- Connects a small rover's rubber-like tyre to its gearmotor; the wheel has no other bearing or fastening.
- Shaft: 3 mm steel, 2.5 mm across its flat, 10 mm long from the gearbox face. The first 1.95 mm is fully round.
- A bush stands 0.7 mm out of the gearbox; the wheel should start 1 mm from the gearbox face.
- Tyre: 19 mm wide, bore 29.2 mm. A bead at mid-width narrows the bore to 27.4 mm over 3 mm, with flanks 1.35 mm wide on either side. It is to be stretched on by 0.8 mm in diameter.
- Torque 0.055 N m, both ways; 44 N across the shaft when the rover is set down hard.
- Technicians pull wheels off and press them on by hand.
- 200 a year, made on filament printers whose small holes scatter by about 0.1 mm.

A printed hole can't hold a press fit by itself, so the bore is a loose 3.2 mm D with three small crush ribs. Between the flat and the rib opposite it measures 2.4 mm, against the shaft's 2.5, and the ribs give way to take up the scatter.

Near the inner face the bore opens to 3.3 mm for the shaft's round root. The step there stops the hub 1 mm from the gearbox, clear of the bush.

The torque presses on half of the flat, about 0.75 mm off the axis: 55 / 0.75 = 73 N on some 9 mm², or 8 MPa on average and about twice that at the flat's edge. PETG bears both.

The barrel is 30 mm across, which stretches the tyre by 0.8 mm. A groove of 28.2 mm takes the bead. An open ring-shaped pocket leaves a 5 mm web, a 3 mm rim (2.1 mm under the groove) and a 10 mm boss. The hub prints upright with the pocket on top, so nothing needs support.

CAD program (CadQuery, mm):

```python
"""Hub. The inner face lies on z = 0."""

import math

import cadquery as cq

LEAD_IN = 0.4
WHEEL_W = 19
HUB_D, HUB_POCKET_D, HUB_BOSS_D = 30, 24, 10
HUB_WEB, BEAD_D, BEAD_W = 5, 28.2, 3  # the bead that keeps the tyre on is the tyre's, not the hub's, so that both pins of its mould draw
HUB_BORE, HUB_PRESS, HUB_RIB_D, HUB_RIBS = 3.2, 0.1, 1.2, (200, 270, 340)  # the flat and three crush ribs grip the shaft
WHEEL_GAP = 1
SHAFT_D = 3
SHAFT_FLAT = 2.5
SHAFT_ROUND = 1.95


def wheel_seat(shrink):
    """The groove in the hub's barrel, or the tyre's bead, as (radius, height) points."""
    r, bead, middle = (HUB_D - shrink) / 2, (BEAD_D - shrink) / 2, WHEEL_W / 2
    ramp = 1.5 * (r - bead)
    return [(r, middle - BEAD_W / 2 - ramp), (bead, middle - BEAD_W / 2), (bead, middle + BEAD_W / 2), (r, middle + BEAD_W / 2 + ramp)]


r = HUB_D / 2
hub = (
    cq.Workplane("XZ")
    .polyline([(0, 0), (r - LEAD_IN, 0), (r, LEAD_IN), *wheel_seat(0), (r, WHEEL_W), (HUB_POCKET_D / 2, WHEEL_W), (HUB_POCKET_D / 2, HUB_WEB + 1), (HUB_POCKET_D / 2 - 1, HUB_WEB),
               (HUB_BOSS_D / 2 + 1, HUB_WEB), (HUB_BOSS_D / 2, HUB_WEB + 1), (HUB_BOSS_D / 2, WHEEL_W), (0, WHEEL_W)])
    .close()
    .revolve(360, (0, 0, 0), (0, 1, 0))
)

# D bore for the N20 shaft
flat = (
    cq.Workplane("XY")
    .box(HUB_BORE, HUB_BORE, WHEEL_W, centered=(True, False, False))
    .translate((0, SHAFT_FLAT - (SHAFT_D + HUB_PRESS) / 2, 0))
)
rib_r = (SHAFT_D - HUB_PRESS + HUB_RIB_D) / 2
ribs = (
    cq.Workplane("XY")
    .pushPoints([(rib_r * math.cos(math.radians(angle)), rib_r * math.sin(math.radians(angle))) for angle in HUB_RIBS])
    .circle(HUB_RIB_D / 2)
    .extrude(WHEEL_W)
)
bore = cq.Workplane("XY").circle(HUB_BORE / 2).extrude(WHEEL_W).cut(flat).cut(ribs)

# lead-in, and room for the shaft's round root, whose step sets the wheel's gap
step, edge = SHAFT_ROUND - WHEEL_GAP, HUB_BORE / 2 + 0.05
root = (
    cq.Workplane("XZ")
    .polyline([(0, 0), (edge + LEAD_IN, 0), (edge, LEAD_IN), (edge, step - 0.15), (0, step - 0.15 + edge)])
    .close()
    .revolve(360, (0, 0, 0), (0, 1, 0))
)

result = hub.cut(bore).cut(root)
```
